This seal keeps rain and dust out of an outdoor cabinet where a lock's front flange covers a round-ended door cut-out of 155.5 x 30.5 mm; IP65 is the aim. The flange's flat back is 165 x 40 mm, also round-ended, and carries a concentric land of 157.8 x 32.8 mm that stands 1.35 mm high and bears on the painted door, so the seal lives in the step outside the land. It must stay put on the flange while the lock is fitted, and 50,000 are needed a year.

The land fixes the gap at 1.35 mm, so the foam's thickness alone sets the squeeze. Foam 2 mm thick is pressed by 0.65 mm, or 33%. At 1.5 mm it would be pressed by only 10%, and at 3 mm by 55%, which would fight the screws.

The material is closed-cell EPDM, which stands sun, frost and water. Its self-adhesive face holds it on the flange during fitting.

The ring is 164.4 x 39.4 mm outside, 0.3 mm inside the flange's edge, and 158.2 x 33.2 mm inside, 0.2 mm clear of the land. That leaves a web of 3.1 mm, just wide enough to cut cleanly on a steel-rule die and to peel without tearing.

The part in OpenSCAD (millimetres):

```openscad
// Gasket.

$fn = 96;

foot_y = -125;  // centre of the far round end
flange_w = 40;
land_w = 32.8;
gasket_t = 2;

outer_w = flange_w - 0.6;
inner_w = land_w + 0.4;

eps = 0.01;

// Upright slot with round ends centred on the origin and on foot_y
module slot(width, height) {
    linear_extrude(height)
        hull()
            for (y = [0, foot_y])
                translate([0, y])
                    circle(d = width);
}

difference() {
    slot(outer_w, gasket_t);
    translate([0, 0, -eps])
        slot(inner_w, gasket_t + 2 * eps);
}
```
